A drag chain brings hoses to the sliding part of a boom. Its moving end needs a carrier, which also holds the block where the hoses are coupled.

X runs forward and Z up from a cylinder's pin, Y left from the boom's middle. The carrier can be fixed to a steel lug whose outer face is at Y 47. Ahead of the pin that lug reaches to X 145; its top is at Z 54, and its lower edge rises from Z 13 to 28. The pin has a 40 mm washer on that face.

The chain is 76 mm wide, centred on Y 150, and its end sits at Z -9 with two M6 threads at X 60, Y 130 and 170. It must be set in line with its fixed end, by up to 3 mm to either side. The coupling block hangs below, with M6 threads at X 99, Y 72 and 100. In all it carries about 5 kg. 40 a year.

The load is small, but it hangs about 100 mm out from the lug, so an angle suits: one leg on the lug, the other as a shelf under the chain. It is 5 mm mild steel S235, laser-cut, folded once and welded on.

The shelf is 110 mm long and reaches Y 190, 2 mm past the chain's edge. Its top is at Z -9, level with the chain's end. The upright leg is 67 mm high, which brings it up the lug to Z 53.

At the rear inner corner the shelf and the leg are cut away for 25 mm. The leg then starts at X 60, 40 mm clear of the pin's washer.

The chain's two holes are slots, 6.6 mm wide and running across the boom with 3 mm to either side. The chain can be set straight before it is tightened, and so doesn't push the boom sideways. The block's holes are plain 6.6 mm.

The model, in build123d:

```python
"""Chain hanger. Carries the chain's moving end. Its rear end is x = 0, at the brief's X 35, and its underside is z = 0, at the brief's Z -14."""

import math
from build123d import *

REACH_OUT = 30  # the boom's sliding part is drawn this far out
CLEAR = {3: 3.4, 4: 4.5, 5: 5.5, 6: 6.6, 8: 9, 10: 11, 12: 13.5}
SHELF_X = (25, 90)
SHELF_Y = 66
SHELF_T = 5
SHELF_R = 5
CHAIN_Y = 150
CHAIN_W = 76
CHAIN_H = 36
CHAIN_Z = 35
CHAIN_DROP = 120
CHAIN_PITCH = 39
CHAIN_RUNS = (12, 4, 7)
CHAIN_END = 50
CHAIN_SCREWS = 40
TILT_PIN = (816, -26)
SLIDE_W = 70
SLIDE_MID = -TILT_PIN[1]
CLEVIS_T = 12
CHAIN_TAIL = SHELF_X[0] + (CHAIN_RUNS[0] - CHAIN_RUNS[2]) * CHAIN_PITCH  # its moving end, from the pivot at the boom's root
HANGER_X, HANGER_L, HANGER_TOP = CHAIN_TAIL - TILT_PIN[0] - REACH_OUT, 110, -15  # the bracket of that end
HANGER_SET = 25  # its upright leg starts this far forward, clear of the cylinder's pin
HANGER_FLOAT = 3  # slots let that end be set this far to either side, in line with the fixed end
UNION_AT = (-562, 125)
UNION_SCREWS = (72, 100)
CUT = Mode.SUBTRACT


def sin(angle):
    return math.sin(math.radians(angle))


def cos(angle):
    return math.cos(math.radians(angle))


def belt(*wheels):
    """The face inside a belt laid anticlockwise round wheels (x, y, r)."""
    runs = []
    for (x, y, r), (u, v, s) in zip(wheels, wheels[1:] + wheels[:1]):
        out = math.degrees(math.atan2(v - y, u - x) - math.acos((r - s) / math.hypot(u - x, v - y)))
        runs.append((Vector(x + r * cos(out), y + r * sin(out)), Vector(u + s * cos(out), v + s * sin(out))))
    edges = []
    for (a, b), (c, _) in zip(runs, runs[1:] + runs[:1]):
        edges.append(Edge.make_line(a, b))
        if (c - b).length > 0.001:
            edges.append(Edge.make_tangent_arc(b, b - a, c))
    return Face(Wire(edges))


def rounded(*corners):
    """The face inside corners (x, y, radius), given anticlockwise."""
    wheels = []
    for before, (x, y, r), after in zip(corners[-1:] + corners[:-1], corners, corners[1:] + corners[:1]):
        a, b = ((Vector(*p[:2]) - Vector(x, y)).normalized() for p in (before, after))
        centre = Vector(x, y) + (a + b) * (r / abs(a.cross(b).Z))
        wheels.append((centre.X, centre.Y, math.copysign(r, b.cross(a).Z)))
    return belt(*wheels)


def folded(points, thickness, radius):
    """The section of bent sheet whose outside runs anticlockwise through points, with square bends."""
    ways = [(Vector(*b) - Vector(*a)).normalized() for a, b in zip(points, points[1:])]
    inward = [Vector(-w.Y, w.X) * thickness for w in ways]
    shifts = [inward[0], *(a + b for a, b in zip(inward, inward[1:])), inward[-1]]
    bent = [0 < k < len(points) - 1 for k in range(len(points))]
    outside = [(x, y, (radius + thickness) * b) for (x, y), b in zip(points, bent)]
    inside = [(x + s.X, y + s.Y, radius * b) for (x, y), s, b in zip(points, shifts, bent)]
    return rounded(*outside, *reversed(inside))


CLEVIS_SPAN = SLIDE_W + 2 * CLEVIS_T
CHAIN_EDGE = CHAIN_Y + CHAIN_W / 2 + 2
CHAIN_HOLES = [CHAIN_Y + side * CHAIN_SCREWS / 2 for side in (1, -1)]
HANGER_Z = SLIDE_MID + CHAIN_Z - CHAIN_DROP - CHAIN_H / 2 - SHELF_T  # its underside

with BuildPart() as hanger:
    with BuildSketch(Plane.YZ):
        add(folded([(CLEVIS_SPAN / 2, HANGER_TOP - HANGER_Z), (CLEVIS_SPAN / 2, 0), (CHAIN_EDGE, 0)], SHELF_T, SHELF_R))
    extrude(amount=HANGER_L)
    with BuildSketch():
        add(rounded((0, 0, 0), (HANGER_SET, 0, 0), (HANGER_SET, SHELF_Y, 8), (0, SHELF_Y, 0)))
        with Locations(*[(CHAIN_END / 2, y) for y in CHAIN_HOLES]):
            SlotCenterToCenter(2 * HANGER_FLOAT, CLEAR[6], rotation=90)
        with Locations(*[(UNION_AT[0] - HANGER_X, y) for y in UNION_SCREWS]):
            Circle(CLEAR[6] / 2)
    extrude(amount=HANGER_TOP - HANGER_Z, mode=CUT)

result = hanger.part
```
